Under each motor of a folding spray drone is a housing with a speed controller inside. This part closes it from below. Datum: motor axis, x outward along the arm; mm.

1. The housing's rim is flat, 44 wide, square at x −65 and round at the other end with radius 22 about the axis. Its walls are 2 thick. Directly behind the square end, from x −65 inward, the arm tube's collar stands up to 4.5 below the rim, across the middle 23 of the width.
2. M3 threads in the rim face: (−60, ±17) and (18.5, 0). The last sits in a boss 7 across.
3. The controller, 58 x 26 x 12 and centred at x −20, is bonded to this part and sheds its heat through it.
4. Packed, the arm hangs 82° down with the round end lowest. Rain and wash water then run in from the tube and must not collect.
5. On four arms a nozzle hangs from the two rear screws.
6. Quantity: 800 a year.

Heat has to cross the cover, so it is aluminium: 1.5 mm 5052 sheet, cut by laser and left flat. The outline follows the housing's rim, 87 mm long and 44 mm wide, and needs no bend or lip. Only its square end stops short of the rim. Flush with it, the cover has no gap to the collar, and one cut 0.2 mm too long there uses up all the play of its screws. So that edge lies at x −64.5, which leaves a gap of 0.5 mm and makes the cover 86.5 mm long. It still covers 1.5 mm of the 2 mm wall.

Three 3.4 mm holes take the M3 screws. For drainage I look at the packed arm. The lowest point of the room is at the round end, but the front screw's boss stands in the middle of it and splits the water to both sides. One hole would leave a puddle on the other side, so there are two, 4 mm across, at x 16 and y ±7. In flight the same holes face down and drain whatever still comes in.

The model, in FreeCAD:

```python
"""Mount cover. Closes and drains the mount, and cools the speed controller."""

import FreeCAD as App
import Part
from FreeCAD import Vector

SIDES = (1, -1)
CLEAR = {3: 3.4, 4: 4.5}
ARM_L = 465
TUBE_TO = 400
MOUNT_W = 44
MOUNT_BACK = TUBE_TO - ARM_L
COVER_T = 1.5
COVER_GAP = 0.5  # from the square end to the arm tube's collar
COVER_SCREWS = [(MOUNT_BACK + 5, 17), (MOUNT_BACK + 5, -17), (18.5, 0)]
WEEP_D, WEEPS = 4, [(16, s * 7) for s in SIDES]  # rain and wash water that run down a folded arm leave here, below the motor's bearings


def mount_plan(back):
    r = MOUNT_W / 2
    nose = Part.Arc(Vector(0, -r, 0), Vector(r, 0, 0), Vector(0, r, 0)).toShape()
    sides = Part.makePolygon([Vector(0, r, 0), Vector(back, r, 0), Vector(back, -r, 0), Vector(0, -r, 0)])
    return Part.Face(Part.Wire([nose] + sides.Edges))


# the square end stops short of the collar
cover = mount_plan(MOUNT_BACK + COVER_GAP).extrude(Vector(0, 0, COVER_T))

holes = [Part.makeCylinder(CLEAR[3] / 2, 3 * COVER_T, Vector(x, y, -COVER_T)) for x, y in COVER_SCREWS]
holes += [Part.makeCylinder(WEEP_D / 2, 3 * COVER_T, Vector(x, y, -COVER_T)) for x, y in WEEPS]
cover = cover.cut(holes)

result = cover
Part.show(result)
```
